Between the third and fourth reductions of a robot vacuum's wheel drive, this double gear turns freely on a fixed 2 mm steel pin, in grease.

Heights are from the motor's face:
- It is driven by a gear of 14 teeth, module 0.6, profile shift +0.3, at 14.7 mm centre distance, with teeth from 9.5 to 13.5 mm.
- It drives a gear of 38 teeth, module 0.8, shift −0.3, at 20.8 mm, with teeth from 13.5 to 19.5 mm.
- Pressure angle 20 degrees.
- Shoulders at 9.85 and 19.65 mm limit it endwise.
- Peak torque 0.155 N m, when the wheel climbs a sill.
- Quiet running; 120,000 a year.

The centre distances settle the teeth: 2 x 14.7/0.6 − 14 = 35 on the large side and 2 x 20.8/0.8 − 38 = 14 on the small one. Fourteen teeth would be undercut, so they get a shift of +0.3. The large side gets −0.3, which matches its partner and keeps the distances.

Both sets are moulded as one piece in acetal, which runs quietly and well on steel. Both lie in the same half of the tool, so they stay concentric.

The small teeth carry 0.155/0.0056 = 28 N. Over 6 mm of meshing face in module 0.8 that is about 17 MPa at the root, which acetal bears if the root is rounded. The large teeth carry only 15 N, but on a 3 mm face in module 0.6, so they see rather more, about 23 MPa. Sharp root corners could more than double these stresses and crack the teeth in long use, so they have a radius of a quarter of the module: 0.2 mm on the small teeth and 0.15 mm on the large ones; the partners' tips clear both.

The gear is 9.5 mm long, with 0.15 mm of play at each end. Its 2.1 mm bore runs the full length and keeps it from tilting. A ring 1.2 mm deep in the large face leaves a web of 1.8 mm and a rim of 2.1 mm, so the large teeth shrink evenly. The small side stays solid, 3.8 mm from bore to root, and shrinks more, which its cavity must allow for.

The model, in CadQuery:

```python
"""Last step gear. z = 0 is the large gear's outer face, 10 mm from the motor's face; z runs away from the motor."""

from math import acos, cos, hypot, pi, radians, sin, tan
import cadquery as cq

FINE, COARSE, SHIFT, BACKLASH = 0.6, 0.8, 0.3, 0.12
BIG = 35
SMALL = 14
LEVEL_STEP, FACE, PIN = 3.5, 3, 2


def teeth(module, count, shift, z0, z1):
    """Involute gear from z0 to z1, 20 degrees, with a tooth on +x and rounded root corners."""
    angle, pitch = radians(20), module * count / 2
    base, tip, root = pitch * cos(angle), pitch + module * (1 + shift), pitch - module * (1.25 - shift)
    involute = lambda a: tan(a) - a
    half = lambda r: (pi / 2 + 2 * shift * tan(angle) - BACKLASH / 2 / module) / count + involute(angle) - involute(acos(min(1, base / r)))
    step = 2 * pi / count
    at = lambda r, a: (r * cos(a), r * sin(a))
    flank = [base, (2 * base + tip) / 3, tip]
    outline = cq.Workplane("XY", origin=(0, 0, z0))
    for k in range(count):
        a = k * step
        rise, fall = [at(r, a - half(r)) for r in flank], [at(r, a + half(r)) for r in flank[::-1]]
        foot, heel = at(root, a - half(base)), at(root, a + half(base))
        outline = outline.lineTo(*foot) if k else outline.moveTo(*foot)
        outline = (
            outline.lineTo(*rise[0])
            .threePointArc(rise[1], rise[2])
            .lineTo(*fall[0])
            .threePointArc(fall[1], fall[2])
            .lineTo(*heel)
        )
    return (
        outline.close()
        .extrude(z1 - z0)
        .edges("|Z")
        .filter(lambda e: hypot(e.Center().x, e.Center().y) < root + 0.01)
        .fillet(module / 4)  # stays within the partner's tip clearance
    )


FINAL_W = 6
height = LEVEL_STEP + FINAL_W

# ring pocket in the outer face, its walls drafted by 5 degrees
depth = 1.2
lean = depth * tan(radians(5))
pocket = (
    cq.Workplane("XZ")
    .polyline([(6 / 2, 0), (15 / 2, 0), (15 / 2 - lean, depth), (6 / 2 + lean, depth)])
    .close()
    .revolve(360, (0, 0), (0, 1))
)

result = (
    teeth(FINE, BIG, -SHIFT, 0, FACE)
    .union(teeth(COARSE, SMALL, SHIFT, FACE, height))
    .cut(pocket)
    .cut(cq.Workplane("XY").circle((PIN + 0.1) / 2).extrude(height))
)
```
